When our circuit breaker opens, each moulded contact carrier swings forward until it meets the wall of its pole. A damper elsewhere takes most of the blow. I need the piece between carrier and wall that takes the rest, about 0.5 J each time.

It rides on the carrier. With the carrier fully open, the wall is upright and the carrier's flat face leans 14° away from it: 5.1 mm off at height 182.2, 11.9 mm off at height 155.1. The carrier pivots at height 85. You may use heights from 151 to 189, and from 17 to 54 mm sideways from the pole's middle; nearer the middle the wall has an opening. The air can reach 120 °C, with traces of arc gas. Each carrier has one on the left and one on the right, so with three poles we need 24,000 a year.

At 120 °C nitrile rubber would harden, so this is FKM, compression moulded.

The gap is a wedge, and the pad fills it: 5.1 thick at the top and 11.9 at the bottom. Its striking face is then parallel to the wall at the moment of contact, and the whole face lands together. The leaning back is flat, for bonding to the carrier.

It takes most of the free height, from 155 to 182. It is 34 wide and covers 18 to 52 mm from the middle, so it stays on solid wall beside the opening.

The face is 34 × 27 = 920 mm². With rubber of about 5 MPa and a mean thickness of 8.5, the stiffness would be roughly 540 N/mm if both faces could spread freely. The bond and the friction at the wall hold them. At a shape factor of 920 / (2 × (34 + 27) × 8.5) = 0.89 this makes the pad nearly twice as stiff, roughly 1000 N/mm. It gives about 1 mm under 0.5 J, with a peak of about 1 kN, which the thin end can stand.

The part in FreeCAD (millimetres):

```python
"""Carrier pad. Comes to rest on the pole's front wall as the contacts open, and takes what the damper leaves.
Drawn with the carrier fully open: x = 0 is the pad's own middle, 35 from the pole's; y runs to the rear, with the wall's face at 79; z is the height."""

import FreeCAD as App
import Part
from FreeCAD import Vector
from math import acos, atan2, cos, degrees, dist, radians, sin


def polar(p, r, a):
    return (p[0] + r * cos(radians(a)), p[1] + r * sin(radians(a)))


def bearing(p, q):
    return degrees(atan2(q[1] - p[1], q[0] - p[0]))


def swung(p, pivot, a):
    return polar(pivot, dist(pivot, p), bearing(pivot, p) + a)


def meet(p, r, q, s, hand):
    """The joint of a link r from p and a link s from q, left (1) or right (-1) of p to q."""
    d = dist(p, q)
    return polar(p, r, bearing(p, q) + hand * degrees(acos((r * r + d * d - s * s) / (2 * r * d))))


SHELL_WALL = 6
FRONT_WALL = 73
SILL = (FRONT_WALL + 1, 107.7, 81, 86)
CARRIER_PIVOT = (128, 85)
CARRIER_EYE = (99.5, 180)
FINGER_TAIL = (119, 80)
CARRIER_WEB = (109, FINGER_TAIL[0], SILL[2], 210)
PAD_W = 34
PAD_Z = (162, 190)
MAIN = (44, 200)
CRANK_R = 32
CRANK_OPEN = -84
POLE_LINK = 30
CRANK_PIN = polar(MAIN, CRANK_R, CRANK_OPEN)
LINK_PIN = meet(CARRIER_PIVOT, dist(CARRIER_PIVOT, CARRIER_EYE), CRANK_PIN, POLE_LINK, -1)
CARRIER_OPEN = bearing(CARRIER_PIVOT, LINK_PIN) - bearing(CARRIER_PIVOT, CARRIER_EYE)


low, high = [swung((CARRIER_WEB[0], z), CARRIER_PIVOT, CARRIER_OPEN) for z in PAD_Z]
corners = [low, high, (FRONT_WALL + SHELL_WALL, high[1]), (FRONT_WALL + SHELL_WALL, low[1])]
points = [Vector(-PAD_W / 2, y, z) for y, z in corners]
p = Part.Face(Part.makePolygon(points + points[:1])).extrude(Vector(PAD_W, 0, 0))

result = p
Part.show(result)
```
